A rubber bump strip runs round the front of a robot's base and stops at each side. Its cut ends must be covered so that they don't catch on chair legs and peel.

- The strip is 7 mm thick and fills the height from 50 to 76 mm above the floor.
- The base shell behind it has a 272 mm radius at 50 mm and leans inward by 2.5°. Above 76 mm it curves further in.
- An M4 nut sits behind the shell, 57 mm above the floor, its axis square to the surface. The strip ends 14 mm to one side of that axis.
- The cap may stand up to 25 mm proud of the shell.
- It takes the knocks when the robot brushes past furniture.
- It fits either side of the robot; 400 a year.

This is a small block with a doubly curved back, needed 400 times a year. Printing it in nylon powder needs no tool, and PA12 is tough enough for knocks. It is painted afterwards.

The cap is 28 mm wide, so its edge meets the strip's end 14 mm from the screw. It stands 14 mm proud, twice the strip's thickness, so furniture slides over the cap and not against the strip's end. From 44 to 88 mm above the floor it overlaps the strip's height at both ends. The back is cut to the shell's own shape, including the start of the curve above 76 mm, so the cap lies close against it. That alone doesn't keep the cap from turning on its single screw: the shell is so nearly flat there that a turn of 10° lifts the cap by only about 0.15 mm. A film of elastic adhesive between cap and shell must hold it; with the screws out, the shell still comes off, and the cap with it. Outer edges have a 4 mm radius.

The M4 screw's head sits in an 8.5 mm counterbore and leaves 6 mm of nylon under it. The head ends about 4 mm below the surface, out of reach of whatever rubs past. The shape is symmetrical, so one cap serves both sides.

The model, in CadQuery:

```python
"""End cap."""

import math
import cadquery as cq

BASE_R, BASE_Z, SKIRT_TOP, SKIRT_DRAFT = 272, 50, 76, 2.5
SHOULDER_R, BASE_TOP = 236, 181
CAP_W = 28
CAP_T = 14
CAP_Z = (44, 88)
SHELL_SCREW_Z = 57
CLEARANCE = {3: 3.4, 4: 4.5, 5: 5.5, 6: 6.6, 8: 9}


def sin(degrees):
    return math.sin(math.radians(degrees))


def cos(degrees):
    return math.cos(math.radians(degrees))


def tan(degrees):
    return math.tan(math.radians(degrees))


def skirt_radius(z):
    return BASE_R - (z - BASE_Z) * tan(SKIRT_DRAFT)


SKIRT_R = skirt_radius(SKIRT_TOP)
SHOULDER = cq.Edge.makeTangentArc(
    cq.Vector(SKIRT_R, SKIRT_TOP),
    cq.Vector(-sin(SKIRT_DRAFT), cos(SKIRT_DRAFT)),
    cq.Vector(SHOULDER_R, BASE_TOP),
)


def base_body(bottom=BASE_Z):
    # the shoulder's circle would cross the axis, so a spline follows it
    points = [SHOULDER.positionAt(k / 8).toTuple()[:2] for k in range(1, 9)]
    tangents = [SHOULDER.tangentAt(k).toTuple()[:2] for k in (0, 1)]
    return (
        cq.Workplane("XZ")
        .moveTo(0, bottom)
        .lineTo(skirt_radius(bottom), bottom)
        .lineTo(SKIRT_R, SKIRT_TOP)
        .spline(points, tangents=tangents, includeCurrent=True)
        .lineTo(0, BASE_TOP)
        .close()
        .revolve(360, (0, 0), (0, 1))
    )


cap = (
    cq.Workplane("XY", origin=(0, -BASE_R - CAP_T, CAP_Z[0]))
    .box(CAP_W, 2 * CAP_T, CAP_Z[1] - CAP_Z[0], centered=(True, False, False))
    .edges("|Y or <Y")
    .fillet(4)
    .cut(base_body(CAP_Z[0] - 10))
)

# The screw stands square to the skirt, its head sunk in the cap
on_skirt = cq.Plane(
    origin=(0, -skirt_radius(SHELL_SCREW_Z), SHELL_SCREW_Z),
    xDir=(1, 0, 0),
    normal=(0, -cos(SKIRT_DRAFT), sin(SKIRT_DRAFT)),
)
seat = cq.Workplane(on_skirt).workplane(offset=6)
cap = cap.cut(seat.circle(4.25).extrude(CAP_T))
cap = cap.cut(seat.circle(CLEARANCE[4] / 2).extrude(CAP_T, both=True))

result = cap
```
